- Job: joins the two side walls of a telescopic wafer fork to the crane's carriage, one at each end of the fork.
- Datum: middle of the top face; x across the fork, y along it.
- Carriage below: flat, with M12 bolts from above at x ±117, y 0.
- Walls on top: 12 mm thick, centred on x ±80. Each has M6 threads 14 mm deep at y ±21 and a 6 mm dowel at y 0, standing out 8 mm.
- The left wall is the reference. The right one is spaced by other pieces and must be free to settle across by up to 0.5 mm either way before it is fixed.
- Room: 310 mm across; a floor plate begins at 43 mm along.
- Load: 770 N down at the front foot, 130 N up at the rear.
- Clean room; 240 a year.

The foot must sit flat on the carriage and place one wall exactly, but not the other. I mill it from mild steel plate, 275 × 85 × 15 mm, and nickel plate it against rust.

The M6 screws come from below, so their heads must disappear. Counterbores 7 mm deep sink the 6 mm heads and leave 8 mm of steel under them, which sets the 15 mm thickness. Strength doesn't: 385 N at 37 mm from bolt to wall gives under 10 MPa.

The left dowel has a reamed 6 mm hole. The right one stands in a slot 7 mm long across the fork, 6.03 mm wide and 9 mm deep. It holds the wall along the fork and lets it move 0.5 mm either way across. The right wall's two screws must allow that too. Holes of 6.6 mm, as under the left wall, would give an M6 only 0.3 mm either way, 0.2 mm too little, so these two are 7 mm; the 11 mm counterbores give the 10 mm heads the same 0.5 mm. The 14 mm bolt holes give the M12 bolts 2 mm of play on the carriage.

The part in CadQuery (millimetres):

```python
"""Foot. The origin is the middle of the underside; the brief's datum, the middle of the top face, lies at z = 15."""

import cadquery as cq

FOOT_W, FOOT_L, FOOT_T, FOOT_R = 275, 85, 15, 12
HOST_HOLE_D, HOST_HOLE_X = 14, 117  # for the M12 bolts of the crane's carriage
HOST_HOLE_SINK = 0.6
FOOT_SCREW_PITCH = 42
BODY_W = 172
WALL_T = 12
WALL_X = BODY_W / 2 - WALL_T / 2
M6_CLEAR, M6_BORE = 6.6, 11
DOWEL_D = 6
MOUTH = 0.4  # lead-in chamfer of tapped and reamed holes
DOWEL_SLOT = (1, 0.03)  # of two dowels in line, one stands in a slot that is so much longer and wider than it


def slot_for(dowel_d):
    """Length and width of a dowel's slot."""
    return [dowel_d + more for more in DOWEL_SLOT]


def both(half):
    return (-half, half)


FOOT_SCREW_SINK = 7
FOOT_SLOT, FOOT_SLOT_DEPTH = (WALL_X, 0), 9  # the right wall's dowel stands in a cross slot, so that the cross pieces between the walls alone space them
FOOT_EDGE = 0.6

foot = (
    cq.Workplane("XY")
    .box(FOOT_W, FOOT_L, FOOT_T, centered=(True, True, False))
    .edges("|Z")
    .fillet(FOOT_R)
    .faces(">Z")
    .edges()
    .chamfer(FOOT_EDGE)
)

foot = (
    foot.faces(">Z")
    .workplane(origin=(0, 0, FOOT_T))
    .pushPoints([(x, 0) for x in both(HOST_HOLE_X)])
    .cskHole(HOST_HOLE_D, HOST_HOLE_D + 2 * HOST_HOLE_SINK, 90)
)

foot = (
    foot.faces("<Z")
    .workplane(origin=(0, 0, 0))
    .pushPoints([(-WALL_X, y) for y in both(FOOT_SCREW_PITCH / 2)])
    .cboreHole(M6_CLEAR, M6_BORE, FOOT_SCREW_SINK)
)

# Opens the right wall's two screw holes, so that its screws have as much play across as its dowel
foot = (
    foot.faces("<Z")
    .workplane(origin=(0, 0, 0))
    .pushPoints([(WALL_X, y) for y in both(FOOT_SCREW_PITCH / 2)])
    .cboreHole(6 + DOWEL_SLOT[0], M6_BORE, FOOT_SCREW_SINK)
)

foot = (
    foot.faces(">Z")
    .workplane(origin=(0, 0, FOOT_T))
    .pushPoints([(-WALL_X, 0)])
    .cskHole(DOWEL_D, DOWEL_D + 2 * MOUTH, 90)
)

foot = (
    foot.faces(">Z")
    .workplane(origin=(0, 0, FOOT_T))
    .pushPoints([FOOT_SLOT])
    .slot2D(*slot_for(DOWEL_D))
    .cutBlind(-FOOT_SLOT_DEPTH)
    .edges(
        cq.selectors.BoxSelector(
            (WALL_X - DOWEL_D, -DOWEL_D, FOOT_T - 0.1),
            (WALL_X + DOWEL_D, DOWEL_D, FOOT_T + 0.1),
            boundingbox=True,
        )
    )
    .chamfer(MOUTH)
)

result = foot
```
